Each drone arm carries a motor controller that needs a cover which also cools it. Distances run inboard from the motor's axis, heights from the arm's.

The cover closes on a saddle at height 21. The saddle's lip, 88.4 x 31.8 mm and 1.5 high, starts 46.3 mm out. Fixing points are M3 threads at 40.8, 13.5 mm either side, and 2.9 mm screw holes at 140.3, 12 either side.

The board spans 50 to 133 and is 31 wide. Its transistors face up in two rows 12.5 mm off centre, and the thermal pads on them reach height 31. Capacitors within 8.5 mm of centre reach 36.8. Three wires leave toward the motor below height 27.5.

The spinning motor has a 35 mm radius; propeller blades sweep from height 52. The board sheds about 11 W in hover, in 7 m/s of downwash at up to 40 °C, sometimes wet. Make 600 a year.

Heat decides this one. A plastic cover would insulate the transistors, so I mill it from 6061-T6 and let them press on its ceiling at height 31 through thermal pads. The metal above them is at least 3 mm thick and spreads the heat. About 8,300 mm² of outside surface, grooves not counted, at 40 W/m²K in the downwash, runs some 33 K above the air.

A second, narrower pocket rises to 37.5 for the capacitors. The crown over it tops out at 42, which leaves 10 mm under the blades. Its sides and ends slope, and seven shallow grooves run along its lower step.

The case ends 36.5 mm from the motor's axis, 1.5 mm clear of the bell. A notch 11 mm wide and 7 high lets the wires out there. Side walls are 1.8 mm, and the pockets' 3.5 mm corners suit a 6 mm cutter. The four screw heads sit in recesses, with their seats at height 30.

CAD program (FreeCAD, mm):

```python
"""Controller case."""

import math

import FreeCAD as App
import Part
from FreeCAD import Vector

CLEAR = {2.2: 2.5, 2.5: 2.9, 2.9: 3.3, 3: 3.4, 4: 4.5}  # clearance holes
MOTOR_SCREW_Y = 13.5
WIRE_NOTCH = 11
CASE_FROM, CASE_TO, CASE_W, CASE_Z, CASE_SHOULDER = -144, -36.5, 36, 21, 34
CROWN_FROM, CROWN_TO, CROWN_W, CROWN_TOP, CROWN_LEAN = -137, -46, 34, 42, 30
CROWN_STEP_X, CROWN_STEP = -98, 2
COOLING_GROOVES, COOLING_PITCH, COOLING_GROOVE = 7, 3, (1.5, 0.8)  # along the lower step
CASE_POCKETS = [(-135, -46, 32.4, 31), (-128, -54, 20, 37.5)]  # from, to, width, top
CASE_CORNER, CASE_EDGE_R, WIRE_WAY_TOP, CASE_SCREW_Z, CASE_RECESS = 3.5, 2, 28, 30, 6
CASE_SCREWS_IN, CASE_SCREWS_OUT = (-140.3, 12), (-40.8, MOTOR_SCREW_Y)
UP, DOWN = Vector(0, 0, 1), Vector(0, 0, -1)
BOTH = (1, -1)
INNER_CASE_SCREWS, OUTER_CASE_SCREWS = ([Vector(x, s * y, CASE_SCREW_Z) for s in BOTH] for x, y in (CASE_SCREWS_IN, CASE_SCREWS_OUT))


def holes(places, d, depth):
    return [Part.makeCylinder(d / 2, depth, p, DOWN) for p in places]


def recesses(places, d, height):
    """Room for a screw's head, above its place."""
    return [Part.makeCylinder(d / 2, height, p, UP) for p in places]


def block(x, y, z, corner=0):
    """A box between two values on each axis, its upright edges rounded if asked."""
    box = Part.makeBox(x[1] - x[0], y[1] - y[0], z[1] - z[0], Vector(x[0], y[0], z[0]))
    if corner:
        box = box.makeFillet(corner, [e for e in box.Edges if abs(e.Curve.Direction.z) > 0.9])
    return box


def across(width):
    return -width / 2, width / 2


def groove(y):
    """A cooling groove, round at its inner end and open at the crown's end."""
    r, z = COOLING_GROOVE[0] / 2, CROWN_TOP - CROWN_STEP
    a, b = Vector(COOLING_FROM, y - r, z), Vector(COOLING_FROM, y + r, z)
    arc = Part.Arc(a, Vector(COOLING_FROM - r, y, z), b).toShape()
    sides = Part.makePolygon([b, Vector(CROWN_TO, y + r, z), Vector(CROWN_TO, y - r, z), a])
    return Part.Face(Part.Wire([arc] + sides.Edges)).extrude(Vector(0, 0, -COOLING_GROOVE[1]))


COOLING_FROM, COOLING_Y = CROWN_STEP_X + 3, [(i - COOLING_GROOVES // 2) * COOLING_PITCH for i in range(COOLING_GROOVES)]

rise = CROWN_TOP - CASE_SHOULDER
sections = []
for z, end, side in ((CASE_SHOULDER, 0, 0), (CROWN_TOP, rise, rise * math.tan(math.radians(CROWN_LEAN)))):
    x0, x1 = CROWN_FROM + end, CROWN_TO - end
    y0, y1 = across(CROWN_W - 2 * side)
    sections.append(Part.makePolygon([Vector(x0, y0, z), Vector(x1, y0, z), Vector(x1, y1, z), Vector(x0, y1, z), Vector(x0, y0, z)]))
case = Part.makeLoft(sections, True)
case = case.cut(block((CROWN_STEP_X, CROWN_TO), across(CASE_W), (CROWN_TOP - CROWN_STEP, CROWN_TOP)))
case = case.cut([groove(y) for y in COOLING_Y])
case = case.fuse(block((CASE_FROM, CASE_TO), across(CASE_W), (CASE_Z, CASE_SHOULDER), CASE_EDGE_R)).removeSplitter()
for start, end, width, top in CASE_POCKETS:
    case = case.cut(block((start, end), across(width), (CASE_Z, top), CASE_CORNER))
case = case.cut(block((CROWN_TO - 1, CASE_TO), across(WIRE_NOTCH), (CASE_Z, WIRE_WAY_TOP)))
case = case.cut(holes(INNER_CASE_SCREWS + OUTER_CASE_SCREWS, CLEAR[3], CASE_SCREW_Z - CASE_Z))
case = case.cut(recesses(INNER_CASE_SCREWS + OUTER_CASE_SCREWS, CASE_RECESS, CASE_SHOULDER - CASE_SCREW_Z))

result = case.removeSplitter()
Part.show(result)
```
